- Holds an optical fibre still and straight beside a small oven that shrinks a sleeve over its joint. One pad at each end of the oven.
- It presses the fibre on a flat steel plate, 18 mm long in the fibre's direction; the pad is centred on that length.
- Behind it is a soft foam in the lid, in a pocket of 12.4 x 4.4 mm, which gives up to 3 mm and presses with a few newtons.
- Fibre thickness: 0.25 mm coating to 3 mm cord.
- The oven's trough runs at about 200 °C, and its screw tabs end 9.4 mm from the plate's middle. The trough takes about 15 s to get that hot, so each cycle lasts longer than that.
- The coating must not be marked or stick.
- Two per instrument, 6,000 a year.

Heat picks the material. The tabs of the 200 °C trough end 3.4 mm from the pad's edge, and the steel plate warms with use. Ordinary rubbers harden there in time, so I use FKM, which stands about 200 °C in continuous use.

The foam behind takes up the difference between coating and cord, so the pad itself only needs to grip and to shield the foam. For that, 2 mm of sheet is enough. It is 12 mm long, to hold the fibre in line and not just at a point, and 4 mm wide, which leaves 0.2 mm all round in the lid's pocket. The corners are rounded by 0.6 mm. It is cut from sheet with a steel-rule die.

The part in CadQuery (millimetres):

```python
"""Heater pad."""

import cadquery as cq

HEATER_PAD = (12, 4, 2)


def make_sheet(wide, high, thick, r=0.6):
    return (
        cq.Workplane("XY")
        .rect(wide, high)
        .extrude(thick)
        .edges("|Z")
        .fillet(r)
    )


result = make_sheet(*HEATER_PAD)
```
